A servo's second wheel has to turn round a fixed post that stands in its place. Heights are above the deck on which the post stands.

The post is 7.0 mm across and, with its brass seat, 5.3 mm high. Above it, on the same axis, is the pinion that this wheel must turn: 9 teeth, module 0.4, shift +0.55, turned down to 4.23 mm over the tips from 5.5 to 8.0 mm, for a press fit.

The driving pinion is 9.2 mm away: 11 teeth, module 0.3, 20 degrees, shift +0.5, 4.15 mm over the tips, from 1.5 to 3.6 mm. The ratio is 50 to 11. On its axis there are also a 16 mm wheel that ends at 1.5 mm, a 6.85 mm pinion from 3.65 mm up, and a 15.15 mm wheel from 8.5 mm up.

Stall puts 25 N on the teeth, both ways. Greased; 50,000 a year.

The teeth must lie low, beside the post, while the pinion sits above it. So the wheel is a bell: a toothed rim at the bottom, a wall round the post and a thick crown.

The rim has 50 teeth and is 1.2 mm wide, with 0.55 mm to the wheel below and 0.4 to the pinion above. The bell is 10 mm outside, which clears that pinion by 0.8 mm, and 7.6 inside, which clears the post by 0.3. Its ceiling stands 0.4 mm over the brass seat.

The crown is 2.3 mm thick and broached to the pinion's tooth form, 4.2 mm over the teeth, with a countersink to lead them in. The torque passes through the teeth.

Nominal tooth load is 25 / (1.2 × 0.3) = 69 MPa. With a form factor of about 3 the roots pass 200 MPa, too much for brass over many reversals. I use 16MnCr5, turned in two set-ups, hobbed and case-hardened.

The model, in FreeCAD:

```python
"""Second wheel. A bell that covers the post.

z = 0 is the rim's lower face, 2.05 mm above the deck, and z points up.
WHEEL_2_Z and BELL_Z are counted from a level 25 mm below the deck.
"""

import FreeCAD as App
import Part
from FreeCAD import Vector
import math


class Gear:
    def __init__(self, module, teeth, shift, tip, angle=20):
        self.module, self.teeth, self.shift = module, teeth, shift
        self.tip, self.angle = tip, angle


WHEEL_2 = Gear(0.3, 50, -0.33, 15.4)
PINION_2 = Gear(0.4, 9, 0.55, 4.75)
BACKLASH = 0.02  # off each gear's teeth
EDGE = 0.1
WHEEL_2_Z = (27.05, 28.25)
BELL_Z = (30.7, 33.0)
BELL_D, BELL_BORE = 10.0, 7.6
SOCKET_2 = (3.5, 4.2)


def span(faces):
    return faces[1] - faces[0]


def polar(r, angle):
    return Vector(r * math.cos(angle), r * math.sin(angle), 0)


def half_tooth(gear, r):
    """Half the angle that an involute tooth takes up at radius r."""
    pressure, pitch_d = math.radians(gear.angle), gear.module * gear.teeth
    thickness = gear.module * (math.pi / 2 + 2 * gear.shift * math.tan(pressure)) - BACKLASH
    roll = math.acos(min(1.0, pitch_d / 2 * math.cos(pressure) / r))
    return thickness / pitch_d + math.tan(pressure) - pressure - math.tan(roll) + roll


def root_d(gear):
    return gear.module * (gear.teeth - 2.5 + 2 * gear.shift)


def gear_face(gear):
    """The gear's outline, with a tooth on +x and rounded roots."""
    root, tip, pitch = root_d(gear) / 2, gear.tip / 2, 2 * math.pi / gear.teeth
    clear = root + 0.2 * gear.module
    foot = max(clear, gear.module * gear.teeth / 2 * math.cos(math.radians(gear.angle)))
    flank = [(r, half_tooth(gear, r)) for r in (foot, (foot + tip) / 2, tip)]
    wide = flank[0][1]
    edges = []
    for a in (k * pitch for k in range(gear.teeth)):
        for side in (-1, 1):
            edges.append(Part.Arc(*[polar(r, a + side * half) for r, half in flank]).toShape())
            if foot > clear:
                edges.append(Part.makeLine(polar(clear, a + side * wide), polar(foot, a + side * wide)))
        edges.append(Part.Arc(*[polar(tip, a + side * flank[-1][1]) for side in (-1, 0, 1)]).toShape())
        edges.append(Part.Arc(polar(clear, a + wide), polar(root, a + pitch / 2), polar(clear, a + pitch - wide)).toShape())
    return Part.Face(Part.Wire(Part.sortEdges(edges)[0]))


def socket_points(gear, socket, play=0.0):
    """The broached hole that takes this gear's teeth; where they are pressed in, the flanks have no play."""
    inner, outer = socket[0] / 2, socket[1] / 2
    flank = [(r, half_tooth(gear, r) + play / 2 / r) for r in (inner, (inner + outer) / 2, outer)]
    tooth = [(r, -half) for r, half in flank] + [(outer, 0)] + flank[::-1] + [(inner, math.pi / gear.teeth)]
    return [polar(r, 2 * math.pi * k / gear.teeth + a) for k in range(gear.teeth) for r, a in tooth]


def countersink(d):
    """What a 90 degree countersink of that diameter takes away, from z = 0 down."""
    return Part.makeCone(0, d / 2, d / 2, Vector(0, 0, -d / 2))


def socket_mouth(socket):
    """The countersink that leads a pinion's teeth into their socket."""
    return socket[1] + EDGE


BELL_CEILING, BELL_TOP = (z - WHEEL_2_Z[0] for z in BELL_Z)

rim = gear_face(WHEEL_2).extrude(Vector(0, 0, span(WHEEL_2_Z)))
bell = Part.makeCylinder(BELL_D / 2, BELL_TOP)
bell = bell.makeChamfer(0.3, [e for e in bell.Edges if e.CenterOfMass.z > BELL_TOP - 0.01])
wheel = rim.fuse(bell).removeSplitter()
wheel = wheel.cut(Part.makeCylinder(BELL_BORE / 2, BELL_CEILING))

points = socket_points(PINION_2, SOCKET_2)
socket = Part.Face(Part.makePolygon(points + points[:1])).extrude(Vector(0, 0, BELL_TOP))
wheel = wheel.cut(socket)
wheel = wheel.cut(countersink(socket_mouth(SOCKET_2)).translated(Vector(0, 0, BELL_TOP)))

result = wheel.removeSplitter()
Part.show(result)
```
